A robot's drive wheel throws dirt and water up toward circuit boards. Design a guard for the wheel's upper half; the chassis casting encloses the wheel up to 2 mm above the axle. Behind the wheel the chassis is hinged, and its edge can rise by 4.9 mm under the guard.

Measure outward from the drive housing's end face, and up from the axle. The tyre has a radius of 76 mm and runs from 14 to 54. A round nose on the housing, 68 mm across, passes through to the wheel. The end face has two M4 threads, 38.9 mm up and 38.9 mm to either side.

A turning steel skirt occupies everything inside 5 mm outward from 65 mm up. At the wheel's top the body's cover lies at 52, and at 48 within 10 mm of the axle's line, where two covers lap.

The guard sits beside live electronics, so it must not feed a flame. It goes on before the wheel. 100,000 a year.

I mould it in flame-retardant polycarbonate, which is tough enough for thrown grit. It is half a drum, open outward, with a wall of 2.5 mm.

The back wall cannot lie on the housing, because the skirt turns there. It stands 9 mm out, which leaves 4 mm to the skirt and 2.5 mm to the tyre. Two round wells reach back from it to the housing's face for the M4 screws.

The drum's inner radius is 81 mm, 5 mm more than the tyre's. Its lip ends 50.5 mm out, just inside the cover; a notch 40 mm wide and 4.5 mm deep clears the lap at the top. The lower edges end 8 mm above the axle at the lip, 6 mm over the chassis. They rise slightly toward the back wall, so that the mould halves can shut there. The rear one keeps 1.1 mm when the hinged part of the chassis is fully up. Ending 7 mm above the axle, it would keep only 0.1 mm, which is less than a casting varies. A half-round cut-out passes the nose with 1 mm to spare.

The model, in build123d:

```python
"""Fender. Keeps what the tyre throws off the boards.

z runs outward along the axle from the middle of the robot, so the housing's end face lies at z = 292; y points up from the axle.
"""

import math
from build123d import *

DRAFT = 2  # degrees, where a feature names no other
SHUT_OFF = 3  # the lean of faces that run on where two mould halves meet
ARCH_R = 81
TREAD_X = (306, 346)
DRIVE_X = (190, 292)
NOSE_D = 68
CAP_BOLT_R = 55
FENDER_X, FENDER_T, FENDER_FOOT = (301, 342.5), 2.5, 8  # its lip ends so far above the axle, over the hinged chassis, which rises to 6.9
FENDER_NOTCH = (40, 4.5)  # where the covers lap


def tan(degrees):
    return math.tan(math.radians(degrees))


def polar(r, degrees, centre=(0, 0)):
    return centre[0] + r * math.cos(math.radians(degrees)), centre[1] + r * math.sin(math.radians(degrees))


def circle_of(r, count, first=0, centre=(0, 0)):
    return [polar(r, first + k * 360 / count, centre) for k in range(count)]


def corners(x0, x1, y0, y1):
    return [(x0, y0), (x1, y0), (x1, y1), (x0, y1)]


def around(dx, dy, centre=(0, 0)):
    return corners(centre[0] - dx, centre[0] + dx, centre[1] - dy, centre[1] + dy)


def outline(points, radii=0, grow=0.0):
    """A polygon with rounded corners as a face, its edge moved outward by grow."""
    p = [Vector(*q) for q in points]
    radii = radii if isinstance(radii, (list, tuple)) else [radii] * len(p)
    if sum(a.cross(b).Z for a, b in zip(p, p[1:] + p[:1])) < 0:
        p, radii = p[::-1], radii[::-1]
    bends = []
    for before, corner, after, r in zip(p[-1:] + p[:-1], p, p[1:] + p[:1], radii):
        a, b = (corner - before).normalized(), (after - corner).normalized()
        turn = math.atan2(a.cross(b).Z, a.dot(b))
        out = Vector(a.Y + b.Y, -a.X - b.X).normalized()
        corner += out * (grow / math.cos(turn / 2))
        r = max(r + math.copysign(1, turn) * grow, 0.3) if r else 0
        leg, bulge = r * abs(math.tan(turn / 2)), math.copysign(r / math.cos(turn / 2) - r, turn)
        bends.append((corner - a * leg, corner - out * bulge, corner + b * leg))
    edges = []
    for bend, following in zip(bends, bends[1:] + bends[:1]):
        if (bend[2] - bend[0]).length > 1e-6:
            edges.append(Edge.make_three_point_arc(*bend))
        if (following[0] - bend[2]).length > 1e-6:
            edges.append(Edge.make_line(bend[2], following[0]))
    return Face(Wire(edges))


def pad(points, radii, root, tip, draft=DRAFT, grow=0.0):
    """A drafted extrusion along z: the outline holds at its tip and widens toward its root."""
    if not draft:
        return Solid.extrude(Pos(0, 0, root) * outline(points, radii, grow), (0, 0, tip - root))
    return Solid.make_loft([(Pos(0, 0, z) * outline(points, radii, grow + abs(z - tip) * tan(draft))).outer_wire() for z in sorted((root, tip))], ruled=True)


def section(profile, radii=0):
    """The half section (radius, z) of a round piece."""
    return Plane.XZ * outline(profile, radii)


def ring(profile, radii=0):
    return Solid.revolve(section(profile, radii), 360, Axis.Z)


def boss(at, d, root, tip, draft=DRAFT):
    return Pos(at[0], at[1]) * ring([(0, root), (d / 2 + abs(tip - root) * tan(draft), root), (d / 2, tip), (0, tip)])


CLEAR = {3: 3.4, 4: 4.5, 5: 5.5, 6: 6.6, 8: 9, 10: 11}
CAP_BOLTS = circle_of(CAP_BOLT_R, 4, 45)
FENDER_SCREWS = CAP_BOLTS[:2]


def fender_body(depth):
    """A drum round the wheel, open outward, with two wells for its screws; less depth."""
    (wall, lip), r = FENDER_X, ARCH_R + FENDER_T - depth
    drum = ring([(0, wall + depth), (r, wall + depth), (r + (lip - wall) * tan(1), lip + depth), (0, lip + depth)], [0, 4 - depth, 0, 0])
    body = drum.fuse(*[boss(at, 14 - 2 * depth, wall + depth + 1, DRIVE_X[1] + depth, 3) for at in FENDER_SCREWS]).solid()
    back = body.faces().filter_by(Plane.XY).group_by(Axis.Z)[1][0]
    return body.fillet(FENDER_T / 2 + depth, [edge for root in back.inner_wires() for edge in root.edges()])


def above_fender_foot():
    return pad(corners(-100, 100, FENDER_FOOT, 100), 0, FENDER_X[1] + 1, DRIVE_X[1] - 1, SHUT_OFF, (DRIVE_X[1] - 1 - FENDER_X[1]) * tan(SHUT_OFF))


def fender_notch():
    return pad(around(FENDER_NOTCH[0] / 2, 10, (0, ARCH_R)), 0, FENDER_X[1] + 1, FENDER_X[1] - FENDER_NOTCH[1], 15)


with BuildPart() as part:
    add(fender_body(0) & above_fender_foot())
    add([fender_body(FENDER_T), fender_notch()], mode=Mode.SUBTRACT)
    add([boss((0, 0), NOSE_D + 2, DRIVE_X[1], TREAD_X[0])] + [boss(at, CLEAR[4], DRIVE_X[1], DRIVE_X[1] + FENDER_T) for at in FENDER_SCREWS], mode=Mode.SUBTRACT)

result = part.part
```
